This is the back face of a floor-standing transformer cabinet, 900 wide and 1,000 mm high, used indoors. It also forms the rear corner posts and the rear length of a raised rim round the roof. Positions are from the centre of its outer face, x to the right and y up, seen from behind.

- The rim is 50 mm deep. The side rails begin 46 mm in from the outer face, and the side panels 47.5 mm.
- The roof panel's upper face lies 32 mm below the rim's top, and its edge 51 mm in from the outer face. The rim must hide that edge.
- The floor and two sills, 96 wide and 45 high, end behind the lower edge.
- A removable panel enters the face, 647 wide and 906.5 high there. Its eight M5 screws are at x ±95 and ±285, y ±470.
- M63 cable glands sit at (±385, -390), with inner nuts 75 across flats. An M20 gland sits at (-385, -290).

The frame has to be face, posts and rim at once, so I make it from one sheet of 2 mm DC01, laser cut, bent, and powder coated with the welded cabinet. No separate posts need cutting and squaring up.

The sides fold in 46 mm as corner posts. The top folds in 50 mm and then down, to 39 mm below the rim's top. That covers the roof panel's edge by 7 mm. This inner lip stops 50 mm short of each side, where the side rails take over the rim.

The opening is 650 x 910, which leaves the panel 1.5 mm at each side. It also leaves a border 125 mm wide at each side. An M63 nut measures 87 mm across its corners, so it seats there with 17 mm to spare before the opening.

The gland holes are 63.4 and 20.4 mm, 0.4 over the threads. Eight 6.4 mm holes take M5 clinch nuts, because the sheet is too thin to tap well.

CAD program (build123d, mm):

```python
"""Rear frame."""

from build123d import *

SHEET = 2
CLINCH_HOLE = 6.4
WIDTH = 900
HEIGHT = 1000
BORDER = 45
RIM, RECESS = 50, 32
RETURN = RIM - 2 * SHEET  # depth of the corner posts
OPEN_H = HEIGHT - 2 * BORDER
REAR_OPEN_W = 650
PANEL_SCREW_Z = HEIGHT / 2 - 30
REAR_SCREWS = (-285, -95, 95, 285)
POWER_GLAND, TRIP_GLAND, GLAND_X, POWER_GLAND_Z, TRIP_GLAND_Z = 63, 20, 385, -390, -290  # in the rear frame
DOWN = (Align.CENTER, Align.CENTER, Align.MAX)
SIGNS = (-1, 1)


def bent(t, *points):
    """Section of a sheet of thickness t, bent along this middle line."""
    with BuildSketch() as section:
        with BuildLine():
            FilletPolyline(*points, radius=1.5 * t)
        trace(line_width=t)
    return section.sketch


def channel(t, width, height):
    """U section with its back on the x axis; a negative height hangs down."""
    x, y = (width - t) / 2, t / 2 if height > 0 else -t / 2
    return bent(t, (-x, height), (-x, y), (x, y), (x, height))


def frame_blank():
    """A face of the cabinet with its corner posts and its length of the top rim."""
    top, mid = (HEIGHT - SHEET) / 2, SHEET / 2
    with BuildPart() as frame:
        with BuildSketch(Plane.YZ):
            add(bent(SHEET, (-HEIGHT / 2, -mid), (top, -mid), (top, mid - RIM), (top - RECESS - 6, mid - RIM)))
        extrude(amount=WIDTH / 2 - 2 * SHEET, both=True)
        with Locations((0, top, -RETURN)), GridLocations(WIDTH - RIM, 0, 2, 1):
            Box(RIM, 2 * RIM, RIM, align=DOWN, mode=Mode.SUBTRACT)
        with BuildSketch(Plane.XZ.offset(HEIGHT / 2)):
            add(channel(SHEET, WIDTH, -RETURN))
        extrude(amount=2 * SHEET - HEIGHT)
    return frame.part


with BuildPart() as frame:
    add(frame_blank())
    with BuildSketch():  # service opening and cable entries
        Rectangle(REAR_OPEN_W, OPEN_H)
        with Locations((0, POWER_GLAND_Z)), GridLocations(2 * GLAND_X, 0, 2, 1):
            Circle(POWER_GLAND / 2 + 0.2)
        with Locations((-GLAND_X, TRIP_GLAND_Z)):
            Circle(TRIP_GLAND / 2 + 0.2)
        with Locations([(x, s * PANEL_SCREW_Z) for x in REAR_SCREWS for s in SIGNS]):
            Circle(CLINCH_HOLE / 2)
    extrude(amount=-SHEET, mode=Mode.SUBTRACT)

result = frame.part
```
